This piece closes the back of a fibre-optic plug, backs its spring and passes a 44 N cord pull into the housing; a million a year, in V-0 plastic, from a moulder who fills polycarbonate only above 1 mm. From the plug's nose, the housing's socket is 3.36 mm square with 0.4 corners at 6.1, opens 0.5° a side to 13.3, and has side windows from 6.3 to 8.3, 2.5 high with 0.3 corners, centred 0.25 below the axis, in walls that spread least near the roof. A 2.4 mm spring, which pushes with 5.4 N when the plug is mated, ends at 10.5, its moving seat, a hexagon 2.7 across flats, stops at 6.3, and a 1.5 mm tube runs through to a brass post, 2.9 outside and 1.7 bore, from 14.8 to 24.5, with a groove 2.5 across from 17.4 to 18.4. A clip's rib needs a neck between 13.3 and 14.3, and its jaws grip a 4.47 mm square at 19, narrowing 0.5° a side forward.

Room for the spring leaves a wall of 0.35 mm at the nose, so I use PA6 V0. It is moulded round the post, and the plastic fills the post's groove. A press fit would rely on a wall of about 0.75 mm that creeps.

The nose is 3.30 mm square and drafted like the socket, which keeps 0.03 mm clear a side along its length. Its front face, at 6.3, is the stop. The spring's cup is 2.6 mm wide and 4.2 deep. The tube's passage widens forward from the post's bore, so one core pin draws out of both and leaves no step to catch the tube.

Two barbs, 1.9 mm high, bear on the rear edges of the windows. They catch 0.32 mm low down, falling to 0.17 toward the roof, where the wall gives least. Together they offer 1.08 mm², so 44 N and the spring's 5.4 N give 46 MPa. Moist PA6 yields at about 45 MPa, so the catch has no margin: pull moist, mated plugs to 44 N before the mould is passed. The slim nose runs on as the neck, and the square block behind it fits the jaws.

CAD program (FreeCAD, mm):

```python
"""Rear body. Its origin is on the axis at the plug's nose; x runs back to the cord, and z up to the roof."""

import math

import FreeCAD as App
import Part
from FreeCAD import Vector

DRAFT = 0.5
GAP = 0.03  # a side, round the rear body's nose
FRAME = 4.47
CATCH_X = 8.6
FERRULE_X = CATCH_X - 10.4
FERRULE_OUT = 4.95
WINDOW_X, WINDOW_LEN, WINDOW_H, WINDOW_Z, WINDOW_R = 6.3, 2, 2.5, -0.25, 0.3
SOCKET = 3.36
SOCKET_R = 0.4
FLANGE_LEN = 2.15
SPRING_FITTED = 5.2
TRAVEL = 1
BARREL_X = FERRULE_X + FERRULE_OUT
SPRING_X = BARREL_X + FLANGE_LEN
STOP_X, CUP_FLOOR = SPRING_X + TRAVEL, SPRING_X + SPRING_FITTED
BLOCK_X, BLOCK_R, PLUG_LEN = 14.3, 0.15, 19
BARB_W, BARB_Y, BARB_FLAT, BARB_LEN = WINDOW_H - 2 * WINDOW_R, 2.02, 0.3, 1.5
BARB_FALL = 0.15  # the barb's upper half falls away toward the roof, where the housing's wall gives least
CUP_D = 2.6
POST_X = 14.8
POST_LEN = 9.7
POST_D = 2.9
POST_BORE = 1.7
GROOVE_D = 2.5
GROOVE_W = 1
KEY_GROOVE = 2.6

ORIGIN = Vector(0, 0, 0)
X, Y, Z = Vector(1, 0, 0), Vector(0, 1, 0), Vector(0, 0, 1)
SLOPE = math.tan(math.radians(DRAFT))


def prism(points, direction):
    return Part.Face(Part.makePolygon(points + points[:1])).extrude(direction)


def drafted_bar(x, length, c, r1, r2):
    """Square bar along x, its corners rounded about (+-c, +-c) with a radius that goes from r1 to r2."""
    slab = prism(
        [Vector(-c - r1, -c, 0), Vector(c + r1, -c, 0), Vector(c + r2, -c, length), Vector(-c - r2, -c, length)],
        Vector(0, 2 * c, 0),
    )
    corner = Part.makeCone(r1, r2, length, Vector(c, c, 0), Z, 90)
    parts = [slab.rotated(ORIGIN, Z, 90)] + [corner.rotated(ORIGIN, Z, a) for a in (0, 90, 180, 270)]
    bar = slab.multiFuse(parts).removeSplitter()
    return bar.rotated(ORIGIN, Y, 90).translated(Vector(x, 0, 0))


catch, nose = WINDOW_X + WINDOW_LEN, SOCKET - 2 * GAP
nose_r = SOCKET_R - GAP
body_len = BLOCK_X - STOP_X
body = drafted_bar(STOP_X, body_len, nose / 2 - nose_r, nose_r, nose_r + body_len * SLOPE)

# The block tapers like the clip's jaws, which bear on its whole length
block_len = PLUG_LEN - BLOCK_X
block = drafted_bar(BLOCK_X, block_len, FRAME / 2 - BLOCK_R, BLOCK_R - block_len * SLOPE, BLOCK_R)

lower, upper = WINDOW_Z - BARB_W / 2, WINDOW_Z + BARB_W / 2
barb = prism(
    [
        Vector(catch - BARB_LEN, 0, lower),
        Vector(catch, 0, lower),
        Vector(catch, BARB_Y, lower),
        Vector(catch - BARB_FLAT, BARB_Y, lower),
        Vector(catch - BARB_LEN, nose / 2, lower),
    ],
    Vector(0, 0, BARB_W),
)
fall = prism(
    [Vector(catch, BARB_Y, WINDOW_Z), Vector(catch, BARB_Y, upper), Vector(catch, BARB_Y - BARB_FALL, upper)],
    Vector(-BARB_LEN, 0, 0),
)
barb = barb.cut(fall)
body = body.fuse(block).fuse(barb).fuse(barb.mirror(ORIGIN, Y)).removeSplitter()

# Cup for the spring, the guide tube's passage, flush with the post's bore, and the room of the post that is moulded in
cup_len = SPRING_FITTED - TRAVEL
cup = Part.makeCone(CUP_D / 2, CUP_D / 2 - cup_len * SLOPE, cup_len, Vector(STOP_X, 0, 0), X)
passage_len = POST_X - CUP_FLOOR
passage = Part.makeCone(
    POST_BORE / 2, POST_BORE / 2 + passage_len * SLOPE, passage_len, Vector(POST_X, 0, 0), Vector(-1, 0, 0)
)
groove_at = Vector(POST_X + KEY_GROOVE, 0, 0)
groove = Part.makeCylinder(POST_D, GROOVE_W, groove_at, X).cut(
    Part.makeCylinder(GROOVE_D / 2, GROOVE_W, groove_at, X)
)
post = Part.makeCylinder(POST_D / 2, POST_LEN, Vector(POST_X, 0, 0), X).cut(groove)

result = body.cut(cup).cut(passage).cut(post).removeSplitter()
Part.show(result)
```
